- Lower half of an air-and-oil strut at the ankle of a ski prosthesis. It holds the oil that a plunger displaces.
- Datum: lower pin axis, heights along the strut, which rises backward from the pin at 18° to the level, 17° at full stroke. Below, ahead, behind and above are the foot's.
- Pin: 10 mm, with a flat at mid-length, between flanges 32.2 mm apart. Room below and ahead of it: 12 mm; open above.
- Plunger: 44 mm running bore. At full stroke its end is 25 mm up, on a 3 mm rubber ring. A 2 mm stop ring lies at 58.9 mm, under a 44.6 mm guide sleeve that ends at 71 mm.
- Collar: M50 × 1, seated at 59 mm, with a smooth 50.4 mm mouth for an O-ring of 1.5 mm cord.
- Return tube on the axis: M6 × 0.75, 7 mm deep, shoulder at 22 mm.
- Return needle in an M10 × 1 gland, 9 mm up, square to the pin, tightened with a socket 19.8 mm across. Oil goes from the tube past a 2.5 mm seat into the bore.
- Loads: 75 bar; 9.4 kN compression; 4.4 kN pull at the pin, 7.5 kN on the stop ring.
- Surrounding channel: begins 8.5 mm behind the pin; 53.6 mm wide, with its floor 17 mm below the pin. Under the body's base, a recess 24 mm square, centred 26 mm behind the pin, is 2.5 mm deeper. A 9 mm hole through the higher floor under the eye, 5.7 mm behind the pin, lets a key reach the eye from below. 250 a year, one per leg.

Pressure, a sliding flange and low mass point to 7075-T6, turned from bar and hard anodised so that the bore resists wear. Eye and adjuster boss are milled on the same piece, which leaves only the gland to seal at the bottom.

The 44 mm bore ends on a floor at 22 mm, where the rubber ring lies. At 58.9 mm it steps out to 44.6 mm, and this ledge carries the stop ring and sleeve. The outside widens from about 47 mm near the base to 52 mm at the collar, inside the channel. The thinnest wall round the bore is 1.7 mm, behind the O-ring groove: 7.5 × 22.3 / 1.7 = 98 MPa.

The return oil needs only straight drillings: down the axis, through the 2.5 mm seat, and up a port 7.2 mm off the axis. A 21 mm spot face lets the socket reach the gland. An M5 hole through the eye takes a set screw for the pin's flat.

CAD program (CadQuery, mm):

```python
"""Foot strut body. The origin is on the lower pin's axis and z runs along the strut; -x is its upper side in the foot."""

import cadquery as cq

FINE = 1  # pitch of the struts' large threads
LEAD_IN, BREAK = 0.5, 0.3
PIN = 10
GRUB = 5
EYE_WIDTH = 32  # upright and toe eye
EYE_R, SPIGOT = 11, 12
PLUNGER_FLANGE = 8
PISTON_HEAD = 1.5
BUMP_RING = (25, 3)
STATIC_GROOVE = 2
STATIC_SQUEEZED = 1.2
MOUTH = 0.4
STATIC_AT = 1.5  # from a sealed thread's shoulder to its groove: the land reaches past the mouth's lead-in and backs the O-ring
TUBE_THREAD = 6
TUBE_IN = 7
ADJUSTER_Z, OIL_WAY_END, BOSS, BOSS_TOP, BOSS_BLEND = 9, 9.5, 14, 20, 3
GLAND = 10
GLAND_HOLE, GLAND_SEAL_SEAT, CHAMBER, CHAMBER_END, SEAT, RETURN_AT = 11, 0.95, 5, 5, 2.5, 7.2

stroke = 24.4
rod = 40  # the plunger, outside
spare = 0  # it could go so much further out than the linkage lets it
base = 14
floor = 22  # of the oil room
spot_face = 21  # round the adjuster's gland; lets a 14 mm socket, 19.8 across, down to the gland's seat
skin = ((22.2, 14), (23.7, 15.5), (26, 59))  # the body, from its base to the collar
thread = 50  # between body and collar
collar_at = 59

barrel = rod + 4
sleeve = barrel + 0.6
top = collar_at + SPIGOT - 0.05
rod_at = floor + BUMP_RING[1] + stroke + PISTON_HEAD
ledge = rod_at + PLUNGER_FLANGE + spare  # the top-out ring lies on it, under the guide sleeve

# a male thread with an O-ring groove behind it
land = (thread + MOUTH) / 2 - 0.05
groove_r = (thread + MOUTH) / 2 - STATIC_SQUEEZED
groove_at = collar_at + STATIC_AT
sealed_thread = [
    (land, collar_at),
    (land, groove_at),
    (groove_r, groove_at),
    (groove_r, groove_at + STATIC_GROOVE),
    (thread / 2, groove_at + STATIC_GROOVE),
    (thread / 2, top - 0.7),
    (thread / 2 - 0.7, top),
]
body_outside = [(skin[0][0], -EYE_R), *skin, *sealed_thread]
body_inside = [
    (sleeve / 2 + BREAK, top),
    (sleeve / 2, top - BREAK),
    (sleeve / 2, ledge),
    (barrel / 2, ledge),
    (barrel / 2, floor),
]

body = (
    cq.Workplane("XZ")
    .polyline([(0, -EYE_R), *body_outside, *body_inside, (0, floor)])
    .close()
    .revolve(360, (0, 0, 0), (0, 1, 0))
)

# all under the base but the eye and the adjuster's boss
eye = (
    cq.Workplane("XZ")
    .moveTo(-BOSS_TOP, base)
    .lineTo(-BOSS_TOP, 0)
    .lineTo(-EYE_R, 0)
    .threePointArc((0, -EYE_R), (EYE_R, 0))
    .lineTo(EYE_R, base)
    .close()
    .extrude(EYE_WIDTH / 2, both=True)
)
under = cq.Workplane(origin=(0, 0, base - 40)).rect(70, 70).extrude(40).cut(eye)
body = body.cut(under)

# the boss blends into eye and base
beside = (
    cq.Workplane("YZ", origin=(-EYE_R, 0, 0))
    .moveTo(35, -20)
    .lineTo(35, base)
    .lineTo(BOSS / 2 + 4.2, base)
    .tangentArcPoint((BOSS / 2, base - 4.2), relative=False)
    .lineTo(BOSS / 2, ADJUSTER_Z)
    .threePointArc((0, ADJUSTER_Z - BOSS / 2), (-BOSS / 2, ADJUSTER_Z))
    .lineTo(-BOSS / 2, base - 4.2)
    .tangentArcPoint((-BOSS / 2 - 4.2, base), relative=False)
    .lineTo(-35, base)
    .lineTo(-35, -20)
    .close()
    .extrude(-20)
    .faces(">X")
    .edges()
    .filter(lambda e: e.Center().z > 0)
    .fillet(BOSS_BLEND)
)
body = body.cut(beside)

# the adjuster's spot face, gland, chamber and seat, from the boss's top inwards
adjuster = (
    cq.Workplane("XZ", origin=(-BOSS_TOP, 0, ADJUSTER_Z))
    .polyline([
        (-10, 0),
        (-10, spot_face / 2),
        (0, spot_face / 2),
        (0, GLAND / 2 + GLAND_SEAL_SEAT),
        (GLAND_SEAL_SEAT, GLAND / 2),
        (GLAND_HOLE - 1.6, GLAND / 2),
        (GLAND_HOLE - 1.6, (GLAND - FINE) / 2),
        (GLAND_HOLE, (GLAND - FINE) / 2),
        (GLAND_HOLE, CHAMBER / 2),
        (BOSS_TOP - CHAMBER_END, CHAMBER / 2),
        (BOSS_TOP - CHAMBER_END, SEAT / 2),
        (BOSS_TOP, SEAT / 2),
        (BOSS_TOP, 0),
    ])
    .close()
    .revolve(360, (0, 0, 0), (1, 0, 0))
)
body = body.cut(adjuster)

# the tube's thread, the oil way under it and the return
oil_room = cq.Workplane(origin=(0, 0, floor))
body = (
    body
    .cut(oil_room.circle(TUBE_THREAD / 2).extrude(-(TUBE_IN + 1.2)))
    .cut(cq.Workplane(origin=(0, 0, floor)).circle((TUBE_THREAD - 0.8) / 2).extrude(-(floor - OIL_WAY_END)))
    .cut(cq.Workplane(origin=(-RETURN_AT, 0, floor)).circle(SEAT / 2).extrude(-(floor - ADJUSTER_Z)))
)

# a bore along y through the eye, chamfered at both ends
cross_bore = (
    cq.Workplane("XY")
    .polyline([
        (0, -EYE_WIDTH / 2),
        (PIN / 2 + LEAD_IN, -EYE_WIDTH / 2),
        (PIN / 2, -EYE_WIDTH / 2 + LEAD_IN),
        (PIN / 2, EYE_WIDTH / 2 - LEAD_IN),
        (PIN / 2 + LEAD_IN, EYE_WIDTH / 2),
        (0, EYE_WIDTH / 2),
    ])
    .close()
    .revolve(360, (0, 0, 0), (0, 1, 0))
)
grub = cq.Workplane("YZ").circle(GRUB / 2).extrude(EYE_R)
body = body.cut(cross_bore).cut(grub)

result = body
```
